The housing is the outer vacuum wall of our turbomolecular pump and carries its inlet. Heights count from the joint with the base.

- **Inlet:** ISO-K DN100 (ISO 1609), clamped with claws, face at 120 mm.
- **Base:** aluminium spigot, 104.92 mm across and 8 mm high. Its O-ring has a 2 mm cord on a 102 mm groove floor, centred at 4 mm. Eight M5 screws come up on a 115 mm circle, the first 22.5° from the controller's direction, and reach 7.5 mm past the joint.
- **Stator stack:** 104.92 mm outside, 98.4 mm inside. Its top must stop at 111.5 mm, where it presses up with 1.7 kN.
- **Rotor:** 97 mm across, top at 112 mm, 60,000 rpm, sways 0.23 mm.
- **Controller:** begins 67 mm from the axis and reaches up to 14 mm.

The atmosphere presses from outside. The inlet is baked at 100 °C, but little of that heat may reach the base. We need 1,000 a year.

Bake heat decides the material. 304 conducts about a tenth as well as aluminium, and the neck wall is only 3 mm. The atmosphere stresses that wall to 0.1 × 54/3 = 1.8 MPa.

At the joint the wall is 13 mm thick, which holds the M5 threads, tapped 10 mm deep. From there a cone narrows to the 111 mm neck and leaves the claws room under the flange. They hook into a groove from 115 to 125 mm.

The 105 mm bore slides over spigot and stack with 0.04 mm play per side, and squeezes the O-ring to 1.5 mm, or 25%. Its mouth opens to 106.4 mm, wider than the free ring at 106 mm, so the ring isn't cut.

A 4 mm thick shoulder stops the stack. Its shear stress is 1,700/(π × 105 × 4) = 1.3 MPa. The 99 mm throat clears the blades by 1 mm.

I turn it from heavy tube, with bore and shoulder in one chucking. The effect of a rotor burst isn't worked out and needs a test.

The model, in build123d:

```python
"""Housing."""

from collections import namedtuple
from itertools import accumulate
from math import cos, radians, sin
from build123d import *

PITCH = {2: 0.4, 2.5: 0.45, 3: 0.5, 4: 0.7, 5: 0.8, 6: 0.75, 8: 1, 10: 1, 20: 1}
EDGE = 0.5
JOINT_Z = 90
INLET_Z = 210
STACK_Z = 123.5
BODY_R, NECK_R, THROAT_R = 65.5, 55.5, 49.5
SKIRT_H, CONE_TOP = 12, 101.5
BORE_R = 52.5
BOLT_R = 57.5
BOLTS = 8
BOLT_TAP = 10
FLANGE_R, FLANGE_T, RECESS_R, RECESS_DEEP = 65, 12, 51, 4.5
CLAW_IN, CLAW_OUT, CLAW_DEEP, CLAW_FILLET = 57.5, 62.5, 2, 1.5
RING_DOWN, RING_R, RING_DEEP = 5, 1.5, 1  # groove for the retaining ring of a collar flange
Stage = namedtuple("Stage", "name pitch root lift height blade vane vents")  # lift: from the stator's seat to the row above it
UPPER = Stage("Upper", 14, 27.5, 5.5, 7.5, 37, 33, 0)
MIDDLE = Stage("Middle", 11.5, 32, 4.5, 6, 28, 25, 4)
LOWER = Stage("Lower", 9, 37, 3.8, 4.2, 20, 18, 0)
STAGES = [LOWER] * 3 + [MIDDLE] * 2 + [UPPER] * 2
*STATOR_Z, SHOULDER_Z = accumulate((s.pitch for s in STAGES), initial=STACK_Z)
HOUSING_H = INLET_Z - JOINT_Z
HOUSING_CONE = [(BODY_R - EDGE, 0), (BODY_R, EDGE), (BODY_R, SKIRT_H), (NECK_R, CONE_TOP), (NECK_R, HOUSING_H - FLANGE_T)]
HOUSING_RIM = [(FLANGE_R, HOUSING_H - FLANGE_T), (FLANGE_R, HOUSING_H - EDGE), (FLANGE_R - EDGE, HOUSING_H)]
HOUSING_BORE = [(BORE_R + 0.7, 0), (BORE_R, 2), (BORE_R, SHOULDER_Z - JOINT_Z)]
HOUSING_THROAT = [(THROAT_R, SHOULDER_Z - JOINT_Z), (THROAT_R, HOUSING_H - RECESS_DEEP), (RECESS_R, HOUSING_H - RECESS_DEEP), (RECESS_R, HOUSING_H)]
DOWN = (Align.CENTER, Align.CENTER, Align.MAX)
CUT = Mode.SUBTRACT
FLIP = Rot(180, 0, 0)


def circle_of(radius, count):
    """Places on a bolt circle, half a step off the x axis."""
    return [(radius * cos(radians(360 * (k + 0.5) / count)), radius * sin(radians(360 * (k + 0.5) / count))) for k in range(count)]


def on(face, places):
    return [face * Pos(x, y) for x, y in places]


def drilled(d, depth):
    Cylinder(d / 2, depth, align=DOWN, mode=CUT)


def tapped(d, depth):
    drilled(d, depth)
    drilled(d - PITCH[d], depth + 2 * PITCH[d])


with BuildPart() as housing:
    with BuildSketch(Plane.XZ):
        Polygon(*HOUSING_CONE, *HOUSING_RIM, *(HOUSING_BORE + HOUSING_THROAT)[::-1], align=None)
        with Locations((FLANGE_R + RING_R - RING_DEEP, HOUSING_H - RING_DOWN)):
            Circle(RING_R, mode=CUT)
        with Locations(((CLAW_IN + CLAW_OUT) / 2, HOUSING_H - FLANGE_T)):
            RectangleRounded(CLAW_OUT - CLAW_IN, 2 * CLAW_DEEP, CLAW_FILLET, mode=CUT)
    revolve(axis=Axis.Z)
    with Locations(on(FLIP, circle_of(BOLT_R, BOLTS))):
        tapped(5, BOLT_TAP)

result = housing.part
```
